Three LR41 cells, 7.9 mm across and 3.3 to 3.6 mm thick, lie in a row in a toy's cell pocket, and one contact at each end must connect them to a soldered lead. Between the last cell and the pocket's end wall there is 2.0 mm with the thickest cells and 2.4 mm with the thinnest. From the cells' axis the wall runs 4.9 mm down to the door and 12.2 mm up to a roof 1.6 mm thick, and is 10 mm wide. The roof has a slit of 3.6 x 1.1 mm with one edge rounded to 0.6 mm. Below the axis, the wall has a recess 1.7 mm deep and 5.6 mm wide. Cells are pushed in from the door's side, by parents. The contact carries 33 mA, should press with at least 0.5 N, and is needed 200,000 times a year.

The cells slide in across the contact, so a plain spring finger would catch and fold. Here the leaf hangs from the top of a frame and points toward the door. Its tip is bent back by 50° into the wall's recess, so a cell coming in meets a ramp.

Phosphor bronze strip of 0.35 mm is springy and solders well, and nickel plating keeps the surface clean. At this volume a progressive die stamps and bends it in one pass.

The frame is 10 x 17 mm and lies against the end wall. The leaf is cut out of it, 5 mm wide with a straight arm of 10.5 mm, so that its crest touches the cell near its middle. Before fitting it stands 5° further out, so it presses on thick cells and takes up the extra 0.4 mm of thin ones. The ramp then starts level with the wall. At 8° the free tip would stand up to 0.8 mm out from the wall, where a cell slid in along the wall would catch it. The model below shows the leaf as fitted, on thick cells.

As a cantilever of 10.6 mm (110 GPa) the leaf alone has 4.9 N/mm. But the frame's two sides, only 3.6 mm wide together, bend over the same length as the frame's top lifts off the wall, which leaves 2.1 N/mm. Thick cells push the crest back 0.9 mm and thin ones 0.5 mm, which gives 1.9 and 1.0 N, and at most about 280 MPa in the frame's sides; common hard strip yields at about 500 MPa. Strip of 0.3 mm has only 1.3 N/mm and would give 1.2 and 0.6 N, with too little to spare. The force is to be tested.

A 3.2 mm tab goes up through the slit and is folded over the roof's rounded edge. That locks the contact in, and a 1.5 mm hole in the tab takes the lead.

The part in CadQuery (millimetres):

```python
"""Cell contact. As set: its tab is folded over the pocket's roof, which keeps it in.
The origin lies on the end wall at the frame's lower end, 4.8 mm below the cells' axis."""

import math
import cadquery as cq

WALL = 1.6
CONTACT_T, CONTACT_WIDE, CONTACT_HIGH, TAB_WIDE, TAB_LONG, TAB_HOLE, FOLD_RADIUS = 0.35, 10, 17, 3.2, 6, 1.5, 0.6
LEAF_ROOT, LEAF_WIDE, LEAF_LONG, LEAF_TIP, LEAF_SLIT, LEAF_RADIUS = 1.6, 5, 10.5, 4.6, 0.7, 0.6
LEAF_UP = 8.7  # as fitted, on the thickest cells; the die bends the leaf 5 degrees further out, to 13.7
LEAF_DOWN = 50


def polar(at, length, angle):
    return at[0] + length * math.cos(math.radians(angle)), at[1] + length * math.sin(math.radians(angle))


def bend(at, heading, turn, radius):
    """The middle and end points of an arc that leaves a point along heading; a positive turn is to the left."""
    return [
        polar(at, 2 * radius * math.sin(math.radians(abs(part) / 2)), heading + part / 2)
        for part in (turn / 2, turn)
    ]


def strip(x0, x1, wide):
    """A flat piece of the sheet, centred across the pocket."""
    return (
        cq.Workplane("XY", origin=(x0, 0, 0))
        .box(x1 - x0, wide, CONTACT_T, centered=(False, True, False))
    )


def bent_strip(x, wide, path):
    """A piece of the sheet that starts at x and follows path."""
    return cq.Workplane("YZ", origin=(x, 0, CONTACT_T / 2)).rect(wide, CONTACT_T).sweep(path)


def contact_blank(tab_end):
    """A forked plate with a straight solder tab and a leaf that hangs toward the door; x runs up the pocket, z toward the cells."""
    middle, start = LEAF_RADIUS + CONTACT_T / 2, CONTACT_HIGH - LEAF_ROOT
    plate = (
        strip(0, CONTACT_HIGH, CONTACT_WIDE)
        .edges("|Z and >X").fillet(0.5)
        .union(strip(0, tab_end, TAB_WIDE))
        .cut(strip(0, start + 0.3, LEAF_WIDE + 2 * LEAF_SLIT))
        .union(strip(start, CONTACT_HIGH, LEAF_WIDE))
    )
    root = bend((start, CONTACT_T / 2), 180, -LEAF_UP, middle)
    arm = polar(root[1], LEAF_LONG, 180 - LEAF_UP)
    crest = bend(arm, 180 - LEAF_UP, LEAF_DOWN, middle)
    tip = polar(crest[1], LEAF_TIP, 180 - LEAF_UP + LEAF_DOWN)
    path = (
        cq.Workplane("XZ")
        .moveTo(start, CONTACT_T / 2)
        .threePointArc(*root)
        .lineTo(*arm)
        .threePointArc(*crest)
        .lineTo(*tip)
        .wire()
    )
    return plate.union(bent_strip(start, LEAF_WIDE, path))


fold, middle = CONTACT_HIGH + WALL - FOLD_RADIUS, FOLD_RADIUS + CONTACT_T / 2
knee = bend((fold, CONTACT_T / 2), 0, -90, middle)
tab = polar(knee[1], CONTACT_HIGH + TAB_LONG - fold - middle * math.pi / 2, -90)
path = (
    cq.Workplane("XZ")
    .moveTo(fold, CONTACT_T / 2)
    .threePointArc(*knee)
    .lineTo(*tab)
    .wire()
)
hole = (
    cq.Workplane("YZ", origin=(tab[0] - 1, 0, tab[1] + 1.6))
    .circle(TAB_HOLE / 2)
    .extrude(2)
)

result = contact_blank(fold).union(bent_strip(fold, TAB_WIDE, path)).cut(hole)
```
